Design one half of a drone battery's case, to be closed for good against its other half. The joint plane is the datum. The other half has an outline of 161.6 x 90.6 mm with 7 mm corners, and a rim 1 mm thick and 1.2 high, set in 1 mm from the outside. On the rim stands a ridge 0.4 high, for a weld to melt down. Inside lie pouch cells 127 long, centred 9.5 behind the middle. Their stack reaches 24.3 mm into this half and may swell 10%. A circuit board 1.6 mm thick, 78 high and 55.6 wide stands across the case, its rear face 64.5 ahead of the middle. A connector 12 x 26 sits in the front end and a gauge 12 x 44 in the rear, both centred on the joint. The pack, about 1.3 kg, slides between rails 2.5 high, centred on the joint plane: 8.4 apart above and 5.4 below. It must not go in upside down. 40,000 a year.

Lithium cells call for a flame-retardant case, and the volume for a mould: PC-ABS V0, 2 mm walls, 1° of draft. Only the step and the 2.5 mm high ribs of the board slot have none; they are shallow enough to leave the mould without. The halves are welded ultrasonically, which needs no screws and seals the joint. A 1.2 mm deep step takes the other half's rim with 0.08 mm of play and lines the two up.

The half is 30 mm deep outside and 28 inside. That leaves 3.7 mm beside the cells for foam, more than the 2.4 mm that 10% swelling needs on this side. Fences 0.3 mm from the cells' ends keep them from sliding, and a 1.7 mm slot holds the board.

Each half carries half of both tongues: 4.05 mm at the top and 2.55 at the bottom. The full upper tongue, 8.1 mm, cannot enter the 5.4 gap. The front ends are pointed over 14 mm and ramped over 6, so the pack finds its rails. Notches at both ends take connector and gauge, which are glued in.

A failing cell gives off litres of gas, which would burst a case without a vent. An 8 mm hole in this half's rear wall lets it out, 32 mm below the middle and 15 from the joint, clear of the gauge and the cells' fence. Its 50 mm² pass 2 litres a second at about 0.03 bar. A side core forms it. A breather membrane 12 mm across, which gives way at low pressure, covers it from outside; it is stuck on after welding, whose vibration could tear it.

The model, in FreeCAD:

```python
"""Pack cover."""

import math

import FreeCAD as App
import Part
from FreeCAD import Vector

BOARD_T = 1.6
PACK_L = 161.6
PACK_W = 60
PACK_H = 90.6
PACK_WALL = 2
STEP_H = 1.2
RAIL_H = 2.5
LOWER_GAP = 5.4
UPPER_GAP = 8.4
TONGUE_REAR, TONGUE_TIP, TONGUE_POINT, TONGUE_RAMP = -69, 73, 14, 6
CELL_L = 127
CELL_X = -9.5
PACK_BOARD, PACK_BOARD_X = (PACK_W - 2 * PACK_WALL - 0.4, 78), 64.5
PLUG_W = 12
PLUG_H = 26
GAUGE_W = 12
GAUGE_H = 44
VENT_D, VENT_AT = 8, (32, 15)  # below the middle, and from the joint


def rect(w, h, x=0, y=0):
    return [(x - w / 2, y - h / 2), (x + w / 2, y - h / 2), (x + w / 2, y + h / 2), (x - w / 2, y + h / 2)]


def outline(corners, z, inset=0):
    """A closed wire through the counterclockwise corners, its sides moved in by the inset."""
    points = [Vector(x, y, z) for x, y in corners]
    moved = []
    for i, point in enumerate(points):
        before = (point - points[i - 1]).normalize()
        after = (points[(i + 1) % len(points)] - point).normalize()
        n1, n2 = Vector(-before.y, before.x, 0), Vector(-after.y, after.x, 0)
        moved.append(point + (n1 + n2) * (inset / (1 + n1.dot(n2))))
    return Part.makePolygon(moved + moved[:1])


def prism(corners, start, end, draft=0):
    """The outline at height start, drawn to end; it narrows on the way by the draft."""
    inset = abs(end - start) * math.tan(math.radians(draft))
    return Part.makeLoft([outline(corners, start), outline(corners, end, inset)], True, True)


def pack_plan(inset=0, z=0):
    x, y, r = PACK_L / 2 - 7, PACK_H / 2 - 7, 7 - inset
    centres = [(x, y), (-x, y), (-x, -y), (x, -y)]
    arcs = [Part.makeCircle(r, Vector(cx, cy, z), Vector(0, 0, 1), 90 * i, 90 * i + 90)
            for i, (cx, cy) in enumerate(centres)]
    edges = []
    for i, arc in enumerate(arcs):
        edges += [arc, Part.makeLine(arc.Vertexes[-1].Point, arcs[(i + 1) % 4].Vertexes[0].Point)]
    return Part.Wire(edges)


def pack_block(inset, height, radius):
    """The pack's plan drawn up with 1 degree of draft, its top edges rounded."""
    narrower = inset + height * math.tan(math.radians(1))
    block = Part.makeLoft([pack_plan(inset), pack_plan(narrower, height)], True, True)
    return block.makeFillet(radius, [e for e in block.Edges if e.CenterOfMass.z > height - 0.01])


def pack_notches():
    """For the socket and the gauge, whose flanges are sealed in with glue."""
    return [prism(rect(8, height + 0.9, s * PACK_L / 2), -2, width / 2 + 0.05, 2.5)
            for s, width, height in ((1, PLUG_W, PLUG_H), (-1, GAUGE_W, GAUGE_H))]


def pack_tongue(side, gap):
    """Half a tongue, pointed and ramped so that it finds its rails."""
    root, top, half = PACK_H / 2 - 0.5, PACK_H / 2 + RAIL_H - 0.3, gap / 2 - 0.15
    corners = [(TONGUE_REAR, root), (TONGUE_TIP, root), (TONGUE_TIP - TONGUE_RAMP, top), (TONGUE_REAR + 2, top)]
    tongue = prism([(x, side * y) for x, y in corners][::side], 0, half, 1)
    point = Part.makePolygon([
        Vector(TONGUE_TIP, -PACK_H, 0.3),
        Vector(TONGUE_TIP - TONGUE_POINT, -PACK_H, half),
        Vector(TONGUE_TIP, -PACK_H, half),
        Vector(TONGUE_TIP, -PACK_H, 0.3),
    ])
    return tongue.cut(Part.Face(point).extrude(Vector(0, 2 * PACK_H, 0)))


def pack_half(up):
    """Half a pack case, open at z = 0; up: the sign of y at the pack's top."""
    half, floor = PACK_W / 2, PACK_W / 2 - PACK_WALL
    room = pack_block(PACK_WALL, floor, 3)
    for x in (CELL_X - CELL_L / 2 - 1.1, CELL_X + CELL_L / 2 + 1.1):  # fences for the cells
        room = room.cut(prism(rect(1.6, 60, x), floor, floor - 8.5, 1))
    for x in (PACK_BOARD_X - 0.85, PACK_BOARD_X + BOARD_T + 0.85):  # slot for the board
        room = room.cut(prism(rect(1.6, PACK_H, x), floor, floor - 2.5))
    for s in (1, -1):
        end = rect(4, 8, PACK_BOARD_X + BOARD_T / 2, s * (PACK_BOARD[1] / 2 + 4.1))
        room = room.cut(prism(end, floor, floor - 2.5))
    room = room.removeSplitter()

    case = pack_block(0, half, 5)
    case = case.multiFuse([pack_tongue(up, UPPER_GAP), pack_tongue(-up, LOWER_GAP)]).removeSplitter()
    return case.cut(room)


cover = pack_half(-1)
cover = cover.cut(Part.Face(pack_plan(PACK_WALL / 2 - 0.08)).extrude(Vector(0, 0, STEP_H)))
for notch in pack_notches():
    cover = cover.cut(notch)
vent_depth = PACK_WALL + 1
vent = Part.makeCone(VENT_D / 2, VENT_D / 2 - vent_depth * math.tan(math.radians(1)), vent_depth,
                     Vector(-PACK_L / 2, *VENT_AT), Vector(1, 0, 0))
cover = cover.cut(vent)  # vent, under a breather membrane

result = cover.removeSplitter()
Part.show(result)
```
